This is the fixed half of a folding drone arm's hinge; 4,000 a year.

Datum: the arm's axis at the plane where both halves butt; x outboard, y left, z up. A 55 mm carbon tube comes from inboard and ends at x = -18, with 5.2 mm holes above and below at x = -61. A 44 mm grommet for the leads sits between x = -17 and x = -4.

The moving half swings 120° on an upright 12 mm pin at (0, 46); its knuckle, with bushes, is 41.9 mm tall. A latch lever, 21 mm tall with its washer and collar, turns on an upright 6 mm bolt at (-11, -47.4) and draws the halves together with 6 kN. Its heel needs a stop at y = -34. A clip for the folded arm takes M4 screws at (-52.9, 53.6) and (-64.1, 47.1), on a face that looks 120° round from x.

Full thrust bends the joint upward with 400 N m. It works outdoors in pesticide.

Tube socket, lugs, cheeks and clip bracket all point different ways, and 4,000 a year pays for a metal mould. I choose gravity die casting in A356, heat-treated to T6, with a slide at each end for the socket and the way of the leads.

The body is boxy at the butting face, reaching 35 mm above and below the axis, because that height is the lever arm against the 400 N m. Behind it the body shrinks to a 68 mm barrel with 5.4 to 6.4 mm of wall round the bonded tube, and 4.9 mm at its neck, x = -36. Flats above and below take two M5 pegs that leave the bore free.

Two lugs, 10 mm thick, stand 42 mm apart round the knuckle. The shut latch loads the pin with about 6.3 kN, or 26 MPa across both lugs beside the bore; lift adds to the lower one. Two cheeks 21 mm apart hold the lever, and the floor between them stops its heel. Only the faces and bores that fit something are milled, and both lugs are reamed in line.

CAD program (build123d, mm):

```python
"""Hinge fork."""

import math
from collections import namedtuple
from functools import cache
from build123d import *

X = Vector(1, 0, 0)
Z = Vector(0, 0, 1)
BOTH = (1, -1)
UPWARD = (Align.CENTER, Align.CENTER, Align.MIN)
Bore = namedtuple("Bore", "at along d depth kind pitch", defaults=("through", None))
PITCH = {3: 0.5, 4: 0.7, 5: 0.8, 6: 1, 8: 1.25, 10: 1.5, 12: 1.75}
LEAD_IN = 0.8


def sin(degrees):
    return math.sin(math.radians(degrees))


def cos(degrees):
    return math.cos(math.radians(degrees))


def tan(degrees):
    return math.tan(math.radians(degrees))


def polar(radius, degrees, z=0.0):
    return Vector(radius * cos(degrees), radius * sin(degrees), z)


CAST_DRAFT = 1.5
MOULD_DRAFT = 0.6
STOCK = 1
TUBE_D = 55
SOCKET_D = 55.15
SOCKET_R = 34
SOCKET_FLAT = 33
FORK_LEN, FORK_BLOCK, FORK_FLOOR, FORK_BOLT, FORK_FLAT = 72, 36, 18, 61, 22
HINGE_LEN = 130
HINGE_WAY = 44
JACKET_W = 33
JACKET_H = 35
JACKET_R = 12
PIN_Y, PIN_D, LUG_R, LUG_GAP, LUG_H, FOLD = 46, 12, 12, 21, 31, 120
EAR_Y = -48
EAR_OUT = -58
EAR_H = 20
EAR_GAP = 10.5
EAR_LEN = 39
LEVER_PIVOT = -11
THROW = 0.6
CLIP_AT = 60
CLIP_SEAT = 27
CLIP_FOOT = (78, 110)
CLIP_SCREWS = (88, 101)
BRACKET_H = 9
CLIP_PLANE = Plane(Vector(0, PIN_Y) + polar(CLIP_AT, FOLD) + polar(PIN_Y, FOLD - 90), x_dir=polar(1, FOLD - 90), z_dir=polar(1, FOLD))


def rounded_path(points, closed):
    """Lines and arcs through corners (x, y) or (x, y, radius)."""
    runs = []
    for k, point in enumerate(points):
        here = Vector(*point[:2])
        if len(point) < 3:
            runs.append([here])
            continue
        back, on = ((Vector(*points[i % len(points)][:2]) - here).normalized() for i in (k - 1, k + 1))
        half = back.get_angle(on) / 2
        reach = point[2] / tan(half)
        runs.append([here + back * reach, here + (back + on).normalized() * point[2] * (1 / sin(half) - 1), here + on * reach])
    edges = []
    for run, following in zip(runs, runs[1:] + (runs[:1] if closed else [None])):
        if len(run) == 3:
            edges.append(Edge.make_three_point_arc(*run))
        if following and (following[0] - run[-1]).length > 1e-6:
            edges.append(Edge.make_line(run[-1], following[0]))
    return Wire(edges)


def outline(points):
    """A face in XY, looking up, through corners (x, y) or (x, y, radius)."""
    face = Face(rounded_path(points, True))
    return face if face.normal_at().Z > 0 else -face


def plate(points, low, high, plane=Plane.XY, mode=Mode.ADD):
    """Extrudes an outline between two heights over a plane."""
    extrude(plane.offset(low) * outline(points), high - low, dir=plane.z_dir, mode=mode)


def block(x, y, z, radius=0, mode=Mode.ADD, plane=Plane.XY):
    """A block between the limits x, y and z, with its upright edges rounded."""
    corners = [(x[0], y[0]), (x[1], y[0]), (x[1], y[1]), (x[0], y[1])]
    plate([(*c, radius) if radius else c for c in corners], *z, plane, mode)


def rod(at, along, d, length, mode=Mode.ADD):
    with Locations(Plane(at, z_dir=along)):
        Cylinder(d / 2, length, align=UPWARD, mode=mode)


def tapered(at, along, d, length, draft=CAST_DRAFT, mode=Mode.ADD):
    """A boss or a core, which narrows from the diameter d."""
    with Locations(Plane(at, z_dir=along)):
        Cone(d / 2, d / 2 - length * tan(draft), length, align=UPWARD, mode=mode)


def mirrored(half):
    """The corners of an outline, from those of its upper half."""
    return [*half, *[(p[0], -p[1], *p[2:]) for p in reversed(half)]]


def wedge(root, tip, half, draft=CAST_DRAFT):
    """The corners of a rib that is twice half thick at its tip, and thicker by its draft at its root."""
    return mirrored([(root, half + abs(tip - root) * tan(draft)), (tip, half)])


def crossed(plan, section, plane=Plane.YZ):
    """The solid that has one outline in XY and another in a second plane."""
    with BuildPart() as solid:
        plate(plan, -200, 200)
        plate(section, -200, 200, plane, Mode.INTERSECT)
    return solid.part


def turned_along(profile, at, along, mode=Mode.ADD):
    """Revolves corners (radius, length) about another axis."""
    frame = Plane(at, z_dir=along)
    revolve(frame * (Plane.XZ * outline(profile)), Axis(at, along), mode=mode)


def socket_core(hole, reach=0):
    """The tapered core that leaves stock in a socket; it stands out of the mouth by reach."""
    with BuildPart() as core:
        tapered(Vector(hole.at) - Vector(hole.along) * reach, hole.along, hole.d - STOCK + 2 * reach * tan(MOULD_DRAFT), hole.depth - STOCK + reach, MOULD_DRAFT)
    return core.part


def core_depth(hole):
    """How deep the tapping drill goes under a blind thread."""
    return hole.depth + 2.5 * (hole.pitch or PITCH[hole.d])


def drill(holes):
    for hole in holes:
        rod(hole.at, hole.along, hole.d, hole.depth, Mode.SUBTRACT)
        if hole.kind == "tap":
            rod(hole.at, hole.along, hole.d - (hole.pitch or PITCH[hole.d]), core_depth(hole), Mode.SUBTRACT)
        if hole.kind in ("socket", "countersunk"):
            with Locations(Plane(hole.at, z_dir=hole.along)):
                Cone(hole.d / 2 + LEAD_IN, hole.d / 2, LEAD_IN, align=UPWARD, mode=Mode.SUBTRACT)


def peg_threads(x):
    """The threads in a socket's two flats."""
    return [Bore((x, 0, up * SOCKET_FLAT), Z * -up, 5, SOCKET_FLAT - TUBE_D / 2 + 1, "tap through") for up in BOTH]


def hinge_holes(way, length, floor, peg):
    """The socket for a half's tube, the way of the leads, and the pegs. way: -1 inboard, 1 outboard."""
    return [Bore((way * length, 0, 0), X * -way, SOCKET_D, length - floor, "socket"), Bore((0, 0, 0), X * way, HINGE_WAY, floor, "socket"), *peg_threads(way * peg)]


FORK_HOLES = [*hinge_holes(-1, FORK_LEN, FORK_FLOOR, FORK_BOLT), Bore((0, PIN_Y, LUG_H), -Z, PIN_D, 2 * LUG_H, "ream"),
              Bore((LEVER_PIVOT, EAR_Y + THROW, EAR_H), -Z, 6, 2 * EAR_H, "ream"),
              *[Bore(CLIP_PLANE.from_local_coords((-x, 0, -CLIP_SEAT)), -CLIP_PLANE.z_dir, 4, 10, "tap") for x in CLIP_SCREWS]]
BUTT_TOP, EAR_ROOT, RUN_OUT = PIN_Y - LUG_R - 0.4, -SOCKET_R - STOCK, 8  # where the milled faces end


def hinge_jacket(way, profile):
    """The boxy body of a half, turned down to its barrel along corners (radius, length). It has draft from the parting y = 0."""
    side = JACKET_H - JACKET_W * tan(CAST_DRAFT)
    with BuildPart() as jacket:
        turned_along([(0, -STOCK), (2 * JACKET_H, -STOCK), *profile, (0, profile[-1][1])], Vector(), X * way)
        plate(mirrored([(-JACKET_W, side, JACKET_R), (0, JACKET_H), (JACKET_W, side, JACKET_R)]), -HINGE_LEN, HINGE_LEN, Plane.YZ, Mode.INTERSECT)
    return jacket.part


def hinge_lug(way, half):
    """The lug for the pin, as cast."""
    with BuildPart() as lug:
        plate([(-way * STOCK, 24), (way * (FORK_BLOCK - 4), 24), (way * 7, PIN_Y + LUG_R, LUG_R), (0, PIN_Y + LUG_R), (-way * STOCK, PIN_Y)], -50, 50)
        rod((0, PIN_Y, -50), Z, 2 * LUG_R, 100)
        plate(wedge(20, PIN_Y + LUG_R, half + STOCK / 2), -50, 50, Plane.YZ, Mode.INTERSECT)
    return lug.part


def hinge_ears(way, length):
    """The cheeks between which the lever lies, as cast."""
    with BuildPart() as ears:
        add(crossed([(-way * STOCK, -20), (-way * STOCK, EAR_OUT), (way * (length - 12), EAR_OUT, 14), (way * length, -20)], wedge(-20, EAR_OUT, EAR_H + STOCK / 2)))
        plate(wedge(EAR_OUT, EAR_ROOT, EAR_GAP - STOCK - 0.2), -HINGE_LEN, HINGE_LEN, Plane.YZ, Mode.SUBTRACT)
    return ears.part


def mill_hinge(way, holes, flat):
    """What is milled on both halves: the butting face, the ears, the flats for the pegs, and the bores."""
    mouth = holes[0].at[0]
    block(sorted((0, -way * LUG_R)), (EAR_OUT, BUTT_TOP), (-50, 50), mode=Mode.SUBTRACT)
    block(sorted((0, way * (EAR_LEN + 10))), (EAR_OUT, -SOCKET_R), (-EAR_GAP, EAR_GAP), mode=Mode.SUBTRACT)
    for up in BOTH:
        plate([(0, up * EAR_H), (way * (EAR_LEN + RUN_OUT), up * EAR_H, RUN_OUT), (way * (EAR_LEN + RUN_OUT), up * 40), (0, up * 40)], -EAR_ROOT, -EAR_OUT, Plane.XZ,
              Mode.SUBTRACT)
        block(sorted((mouth, mouth - way * flat)), (-20, 20), sorted((up * SOCKET_FLAT, up * 40)), mode=Mode.SUBTRACT)
    drill(holes)


def hinge_cores(holes):
    socket, way = holes[:2]
    return [socket_core(socket, STOCK), socket_core(way._replace(depth=way.depth + 2 * STOCK), STOCK)]


@cache
def fork_casting():
    near, far = (CLIP_PLANE.from_local_coords((-x, 0, -CLIP_SEAT)) for x in CLIP_FOOT)
    with BuildPart() as fork:
        add(hinge_jacket(-1, [(2 * JACKET_H, FORK_BLOCK - 16), (SOCKET_R - 1.5, FORK_BLOCK), (SOCKET_R, FORK_BLOCK + 8), (SOCKET_R, FORK_LEN - 1), (SOCKET_R - 1, FORK_LEN)]))
        add([hinge_lug(-1, LUG_H), hinge_ears(-1, FORK_BLOCK)])
        plate(wedge(PIN_Y + LUG_R, JACKET_W, LUG_GAP - STOCK - 0.2), -FORK_BLOCK, LUG_R, Plane.YZ, Mode.SUBTRACT)
        add(crossed([(-FORK_LEN, 20), (-FORK_LEN, far.Y - (FORK_LEN + far.X) * tan(FOLD - 90)),
                     (near.X + 2 * cos(FOLD - 90), near.Y + 2 * sin(FOLD - 90), 3), (-FORK_BLOCK + 2, 20)], wedge(20, near.Y, BRACKET_H)))
        add(hinge_cores(FORK_HOLES), mode=Mode.SUBTRACT)
    return fork.part


@cache
def make_hinge_fork():
    """The fixed half of an arm hinge, with the bracket of the arm clip; its butting face is x = 0."""
    with BuildPart() as fork:
        add(fork_casting())
        for z in ((-LUG_GAP, LUG_GAP), (LUG_H, 40), (-40, -LUG_H)):
            block((4 - FORK_BLOCK, LUG_R), (JACKET_W, PIN_Y + LUG_R), z, mode=Mode.SUBTRACT)
        mill_hinge(-1, FORK_HOLES, FORK_FLAT)
    return fork.part


result = make_hinge_fork()
```
